The left wall of the control housing on top of an oven, 190 mm high. Datum: lower front corner, outer face.

1. Below, three M5 screws fix the housing to the cabinet, 15 mm in from the outer face at 55, 385 and 715 mm back. The sheet floor of the housing rests here too.
2. At the rear, 740.8 mm back, a removable panel takes M4 screws 15 mm in, at heights 35 and 155.
3. The front panel meets the front edge flush, joined by a flat strip, 40 × 150 mm, that lies half on this wall's inside.
4. The lid lies on top, its edge 30 mm in. The top opening starts 45 mm in. A lid hook, 50 mm wide and centred 140 mm back, reaches 8 mm under the opening's edge. The lid comes off by sliding 48 mm forward, then up.
5. Switchgear round 430 mm back needs air from the side. Fingers must stay out.
6. 300 a year.

Each edge has its own neighbour, so each is shaped to suit it, from one sheet of 1.2 mm DC01.

The bottom turns in 25 mm, with three 6.6 mm holes that give the M5 screws room for the welds' scatter. The rear turns in 25 mm, with two 5.4 mm holes for pressed-in M4 nuts, since the sheet is too thin to tap. The front stays flat, because the joining strip has to lie against it.

The top turns in 45 mm and forms the opening's edge. The lid rests on its inner 15 mm. Where the hook stands after the lid has moved forward, 92 mm back, the edge has a notch 56 mm long and 10 mm deep, so the hook can rise.

Nine slots, 85 × 4 mm, give about 30 cm² for air beside the switchgear. At 4 mm they keep fingers out. The wall is powder coated.

The model, in OpenSCAD:

```openscad
// Console left. Its slots let the cooling air across.
// The origin is the middle of the outer face: x runs to the rear, y up, z inward.
// The brief's datum, the lower front corner, lies at x = -370.4, y = -95

$fn = 96;
eps = 0.01;

WIDTH = 860;
DEPTH = 742;
SEAM_Z = 950;
TOP_Z = 1140;
SKIN = 1.2;
LIP = 25;
CORNER_GAP = 0.2;
SIDE_X = WIDTH / 2;
SIDE_DEPTH = DEPTH - SKIN;
LIP_SCREW_X = SIDE_X - 15;
LOOSE_5 = 6.6;
CLINCH_HOLE_4 = 5.4;
CONSOLE_H = TOP_Z - SEAM_Z;
CONSOLE_Z = (TOP_Z + SEAM_Z) / 2;
RIM = 45;
RIM_LIP = 15;
LID_T = 1;
LID_UNDER = TOP_Z + 2 * LID_T;
STRIP_W = 50;
LID_HOOK_Y = 140;
LID_HOOK_L = 8;
LID_SLIDE = RIM + 3;
DECK_T = 1.5;
DECK_SCREW_Y = 385;
DECK_SCREW_PITCH = 330;
REAR_SCREWS_APART = 120;
SLOTS = 9;
SLOT_PITCH = 20;
SLOT_L = 85;
SLOT_W = 4;
SLOT_SLANT = 28;
SLOTS_Y = 427.5;

// So many places at this pitch, evenly about 0.
function row(pitch, count) = [for (k = [0 : count - 1]) pitch * (k - (count - 1) / 2)];

function arc(r, y, from, to, steps = 24) =
    [for (i = [0 : steps]) let (a = from + (to - from) * i / steps) [r * cos(a), y + r * sin(a)]];

// The section of a folded sheet: x points outward, y up; the inside radius is t.
module folded(height, t) {
    polygon(concat(
        [[-t, 0]],
        arc(2 * t, 2 * t, -90, 0),
        [[2 * t, height], [t, height]],
        arc(t, 2 * t, 0, -90),
        [[-t, t]]
    ));
}

// A flange along z; its wall may run on past the ends of its bend.
module flange(bend, wall, height, t) {
    difference() {
        translate([0, 0, wall[0]])
            linear_extrude(wall[1] - wall[0])
                folded(height, t);
        if (bend[0] > wall[0])
            translate([-2 * t, -1, wall[0] - 1])
                cube([5 * t, 1 + 2 * t, bend[0] - wall[0] + 1]);
        if (bend[1] < wall[1])
            translate([-2 * t, -1, bend[1]])
                cube([5 * t, 1 + 2 * t, wall[1] - bend[1] + 1]);
    }
}

// A sheet on z = 0 with flanges at +x (end) and at -y and +y (sides).
// The sides close the corners, but for a bend relief
module pan(length, width, t, end, sides) {
    x0 = -length / 2;
    x1 = length / 2 - 2 * t;
    y1 = width / 2 - 2 * t;
    wall_y = width / 2 - t - CORNER_GAP;

    translate([x0, -y1, 0])
        cube([x1 - x0, 2 * y1, t]);

    translate([x1, 0, 0])
        rotate([90, 0, 0])
            flange([-y1, y1], [-wall_y, wall_y], end, t);

    mirror([0, 1, 0])
        translate([0, y1, 0])
            rotate([90, 0, 90])
                flange([x0, x1], [x0, length / 2], sides[0], t);

    translate([0, y1, 0])
        rotate([90, 0, 90])
            flange([x0, x1], [x0, length / 2], sides[1], t);
}

module slot(length, width) {
    hull()
        for (s = [-1, 1])
            translate([s * (length - width) / 2, 0])
                circle(d = width);
}

difference() {
    pan(SIDE_DEPTH, CONSOLE_H, SKIN, LIP, [LIP, RIM]);

    // cooling slots
    for (x = row(SLOT_PITCH, SLOTS))
        translate([SLOTS_Y - SIDE_DEPTH / 2 + x, 0, -eps])
            linear_extrude(SKIN + 2 * eps)
                rotate(90 - SLOT_SLANT)
                    slot(SLOT_L, SLOT_W);

    // lets the lid's hook out
    translate([LID_HOOK_Y - LID_SLIDE - SIDE_DEPTH / 2, LID_UNDER - CONSOLE_Z, RIM])
        cube([STRIP_W + 6, RIM_LIP, 2 * (LID_HOOK_L + 2)], center = true);

    // deck screws
    for (y = row(DECK_SCREW_PITCH, 3))
        translate([DECK_SCREW_Y + y - SIDE_DEPTH / 2, -CONSOLE_H / 2 - eps, SIDE_X - LIP_SCREW_X])
            rotate([-90, 0, 0])
                cylinder(d = LOOSE_5, h = DECK_T + SKIN + eps);

    // rear screws
    for (z = row(REAR_SCREWS_APART, 2))
        translate([SIDE_DEPTH / 2 - SKIN - eps, z, SIDE_X - LIP_SCREW_X])
            rotate([0, 90, 0])
                cylinder(d = CLINCH_HOLE_4, h = 2 * SKIN + eps);
}
```
